Inside each aluminium box beam of a drone, 336 mm long and 21 x 46 mm inside, power leads share the space with vertical M5 bolts, and a liner in each half of the beam has to keep them apart; 20,000 are needed a year. Measured from the beam's middle, bolts cross at 0, 98 and 156 mm, 6 mm off centre toward the inner wall, and the middle one pulls with up to 1,280 N, which the thin beam walls should not bear alone. Two leads of 8.5 mm, one above the other, and up to two thinner looms run along the outer side and leave over the sawn end, while tapping screws of 3.5 mm come through the inner wall at 61 and 75 mm, 12 mm below mid-height, and need something to bite in.

One web does the separating. It is 1.8 mm thick and stands 2 mm off the beam's centre, so the leads get a channel 11.6 mm wide and the bolts keep the rest. The piece is injection moulded in PA6-GF30 and parted through that web, so ribs and bolt slots draw straight. The leads' window in the lip is closed on its outer side, and needs a slide that draws along the beam.

A rib of 2.2 mm stands 4.2 mm to each side of a bolt. At the middle bolt each of the two liners gives one rib: 1,280 N / (2 x 2.2 x 7.4 mm) = 39 MPa if they took it all. They stand short of the beam at top and bottom, so that the liner slides in: by 0.1 mm at the web and, with the draft, by 0.19 mm at their free edge. Until the beam walls have bent that far they bear the bolt alone, and the ribs then take hold beside the web first. At the middle bolt that misses the need, and the gap there has to be filled: thickened epoxy is spread on the beam's upper and lower walls, to both sides of the bolt's holes, before the liners are pushed in, and the bolt is tightened only once it has set.

Bosses with 2.8 mm pilots take the tapping screws. They are there both above and below mid-height, because the same liner is turned over for the other half. A 2 mm lip covers the sawn end, which would otherwise chafe the leads.

The part in CadQuery (millimetres):

```python
"""Beam liner. It lies in the +y half of a beam, with its web on x = 0 between bolts and leads. Its ribs take the squeeze of the bolts,
its bosses the tapping screws, and its lip keeps the leads off the sawn edge. The beam's centre is at x = 2, and its inner wall toward -x."""

import math
import cadquery as cq

DRAFT = 0.6  # on walls and ribs of the mouldings
CORNER_R = 1  # the inside corners of the mouldings
BEAM_W = 25
BEAM_H = 50
BEAM_WALL = 2
BEAM_L = 336
BELLY = 566
LINER_X = -2
LINER_WEB = 1.8
LINER_LIP = 2
LINER_PLAY = 0.1
LINER_START = 0.8
GUIDE_Y = 68
GUIDE_Z = 579
GUIDE_SCREWS = (-7, 7)
LEG_Y = 127
BRACKET_BOLTS = 29


def tan(angle):
    return math.tan(math.radians(angle))


def block(y0, y1, z, x0, x1):
    """A block from x0 to x1, as high as z to either side, narrowing by its draft on the way."""
    return cq.Workplane("YZ", origin=(x0, (y0 + y1) / 2, 0)).rect(y1 - y0, 2 * z).extrude(x1 - x0, taper=DRAFT)


def post(at, d, x0, x1):
    """A round boss or core pin from x0 to x1, narrowing by its draft on the way."""
    long = abs(x1 - x0)
    return cq.Solid.makeCone(d / 2, d / 2 - long * tan(DRAFT), long, cq.Vector(x0, *at), cq.Vector(math.copysign(1, x1 - x0), 0, 0))


BEAM_BOLTS_Y = [0, LEG_Y - BRACKET_BOLTS, LEG_Y + BRACKET_BOLTS]
GUIDE_PILOT = 2.8

wide, high, start, end = BEAM_W / 2 - BEAM_WALL - 0.2, BEAM_H / 2 - BEAM_WALL - LINER_PLAY, LINER_START, BEAM_L / 2
inner, outer = -wide - LINER_X, wide - LINER_X
guide_z = GUIDE_Z - BELLY - BEAM_H / 2
bosses = [(GUIDE_Y + y, way * guide_z) for y in GUIDE_SCREWS for way in (1, -1)]

# the full width of the liner, with its corners cut off at the start
outline = [
    (start + 1, -high),
    (end + 0.5, -high),
    (end + 0.5, high),
    (start + 1, high),
    (start, high - 1),
    (start, 1 - high),
]
liner = cq.Workplane("YZ").polyline(outline).close().extrude(inner, taper=DRAFT)
liner = liner.union(cq.Workplane("YZ").polyline(outline).close().extrude(outer, taper=DRAFT))

# the channel for the leads
liner = liner.cut(block(start - 1, end + 2, high - 2, outer + 1, LINER_WEB / 2))

# the bays between the pairs of ribs
rib_side = 4.2 + 2.2 / 2 - tan(DRAFT)  # from the bolt, 1 mm above the ribs
bay_starts = [y + rib_side for y in BEAM_BOLTS_Y]
bay_ends = [y - rib_side for y in BEAM_BOLTS_Y[1:]] + [end + 2]
for y0, y1 in zip(bay_starts, bay_ends):
    liner = liner.cut(block(y0, y1, high - 2, inner - 1, -LINER_WEB / 2))

# the slots for the bolts
for y in BEAM_BOLTS_Y:
    liner = liner.cut(block(y - 3.1, y + 3.1, 30, inner, -LINER_WEB / 2))

# the inside corners of channel, bays and slots
liner = liner.edges(cq.selectors.BoxSelector((inner + 1, 4, 2 - high - 0.1), (1, end, high - 2 + 0.1))).fillet(CORNER_R)

# the lip, with a flared mouth for the leads
for x in (inner - BEAM_WALL, outer + BEAM_WALL):
    liner = liner.union(block(end, end + LINER_LIP, BEAM_H / 2 - 0.2, 0, x))
x0, x1 = LINER_WEB / 2 + 0.1, outer - 0.15
flare = LINER_LIP * tan(15)
mouth = (
    cq.Workplane("ZX", origin=((x0 + x1) / 2, end + LINER_LIP, 0))
    .rect(2 * (high - 2.2 + flare), x1 - x0 + 2 * flare)
    .extrude(-LINER_LIP, taper=15)
)
liner = liner.cut(mouth)

# the bosses and their pilot holes
for at in bosses:
    liner = liner.union(post(at, 7.2, 0, inner))
for at in bosses:
    liner = liner.cut(post(at, GUIDE_PILOT, inner, 0.5 - LINER_WEB / 2))

result = liner
```
